Datum: flat back, middle of the front edge; y to the rear, z from the back towards the contacts; mm.
- Loose piece that an installer loads with eight wires, then presses by hand onto eight fork contacts.
- Wires: 0.85 to 1.6 over the insulation, entering from the rear. They must stay put while the ends are trimmed.
- Forks: 2.3 x 0.35, turned 30 degrees clockwise from crosswise as seen from the contacts, four per row at 2.4 pitch. Row at y 2.0 reaches to z 1.1; row at y 7.0 reaches to z 3.7.
- Socket: 10.6 wide at its floor and wider above, 9.7 long, floor at z 6.2. A shelf at z 3.7 fills its front as far as y 4.2.
- A barb 0.8 wide in the socket's front wall reaches 0.3 in, at about z 1.1, and should hold the piece down.
- Next to live copper, indoors. 300,000 a year.

Eight wires in a width of 10.6 have to lie on two levels. The piece is moulded in flame-retardant polycarbonate, with a slide that carries the core pins.

Four wires go through bores at z 2.3, tapering from 1.85 at the entry to 1.7. The other four press into open channels at z 4.75, 1.5 across, between lips 0.8 apart. Even the thinnest wire has to be pushed past those lips, so it stays in. The thickest are squeezed by 0.1. The round 1.5 channels run on through the front posts, from y 5.4 to 4.7, under the same lips. With a slot 0.8 wide right down to the floor there, a 1.6 wire would be crushed to half its width, and its section of 2.0 mm² does not go into such a slot's 1.7 mm².

The front 4.7 is only 3.7 high. It clears the shelf, and lets the front forks reach the bores. The rear forks meet the channels.

The fork slots are 2.5 x 0.65, turned to match, and end 0.2 beyond the fork tips at z 0.9 and 3.5. The forks therefore never bottom out, and the slot backs the tines when the wire twists them. A notch in the front edge takes the barb.

The model, in CadQuery:

```python
"""Wire manager."""

import cadquery as cq

EDGE = 0.3
CORNER = 0.4
PLAY = 0.1
DRAFT = 1.0
MANAGER_W, MANAGER_L, MANAGER_H, STEP_Y, STEP_Z, FENCE_Z = 10.6, 9.5, 6.2, 4.7, 3.7, 5.5
WIRE_PITCH, BORE_D, BORE_Z, CHANNEL_D, CHANNEL_Z, LIP_GAP = 2.4, (1.7, 1.85), 2.3, 1.5, 4.75, 0.8
FRONT_POST, REAR_POST, ROW_Y, SLANT, FORK_SLOT = 0.7, 1.1, (2.0, 7.0), 30, (2.5, 0.65)
SLOT_FLOOR, DETENT = (0.9, 3.5), (0.8, 1.2)
STUB = 0.5
WIRE_X = [(n - 1.5) * WIRE_PITCH for n in range(4)]

fence, top = (STEP_Y + FRONT_POST, MANAGER_L - REAR_POST), MANAGER_H - CHANNEL_Z
channels = [(x, CHANNEL_Z) for x in WIRE_X]

manager = (
    cq.Workplane("XY", origin=(0, MANAGER_L / 2, 0))
    .placeSketch(cq.Sketch().rect(MANAGER_W, MANAGER_L).vertices().fillet(CORNER))
    .extrude(MANAGER_H, taper=DRAFT / 2)
)

# low step, a gutter for the cut wire ends, and two rows of posts
step = (
    cq.Workplane("YZ")
    .polyline(
        [
            (0, STEP_Z),
            (STEP_Y - 1, STEP_Z),
            (STEP_Y - 1, STEP_Z - 2 * PLAY),
            (STEP_Y, STEP_Z - 2 * PLAY),
            (STEP_Y, MANAGER_H),
            (0, MANAGER_H),
        ]
    )
    .close()
    .extrude(MANAGER_W / 2, both=True)
)
between_posts = (
    cq.Workplane("YZ")
    .center(sum(fence) / 2, (FENCE_Z + MANAGER_H) / 2)
    .rect(fence[1] - fence[0], MANAGER_H - FENCE_Z)
    .extrude(MANAGER_W / 2, both=True)
)
manager = manager.cut(step).cut(between_posts)

# four bores, wider where the wires go in
for x in WIRE_X:
    bore = cq.Solid.makeCone(
        BORE_D[0] / 2, BORE_D[1] / 2, MANAGER_L, pnt=cq.Vector(x, 0, BORE_Z), dir=cq.Vector(0, 1, 0)
    )
    manager = manager.cut(cq.Workplane(obj=bore))

# four open channels, with rounded lips at the posts that keep the wires
behind_post = cq.Workplane("XZ", origin=(0, fence[0], 0))
# the round channels run through both rows of posts, so that the thickest wire fits under the lips
at_step = cq.Workplane("XZ", origin=(0, STEP_Y, 0))
round_channels = at_step.pushPoints(channels).circle(CHANNEL_D / 2).extrude(STEP_Y - MANAGER_L)
open_channels = (
    behind_post.pushPoints([(x, z + top / 2) for x, z in channels])
    .rect(CHANNEL_D, top)
    .extrude(fence[0] - fence[1])
)
manager = manager.cut(round_channels).cut(open_channels)

lip = (
    cq.Workplane("XZ", origin=(0, STEP_Y, CHANNEL_Z))
    .moveTo(0, PLAY - CHANNEL_D / 2)
    .lineTo(LIP_GAP / 2 - EDGE, PLAY - CHANNEL_D / 2)
    .tangentArcPoint((EDGE, EDGE))
    .lineTo(LIP_GAP / 2, top - CORNER)
    .tangentArcPoint((CORNER, CORNER))
    .lineTo(1, top)
    .lineTo(1, top + 1)
    .lineTo(0, top + 1)
    .mirrorY()
    .extrude(STEP_Y - MANAGER_L)
)
for x in WIRE_X:
    manager = manager.cut(lip.translate((x, 0, 0)))

# slanted slots for the forks
slot = cq.Workplane("XY").rect(*FORK_SLOT).extrude(MANAGER_H).rotate((0, 0, 0), (0, 0, 1), -SLANT)
for y, floor in zip(ROW_Y, SLOT_FLOOR):
    for x in WIRE_X:
        manager = manager.cut(slot.translate((x, y, floor)))

# notch for the housing's barb
notch = cq.Workplane("XY").rect(DETENT[0] + 3 * PLAY, 2 * STUB).extrude(DETENT[1])
manager = manager.cut(notch)

result = manager
```
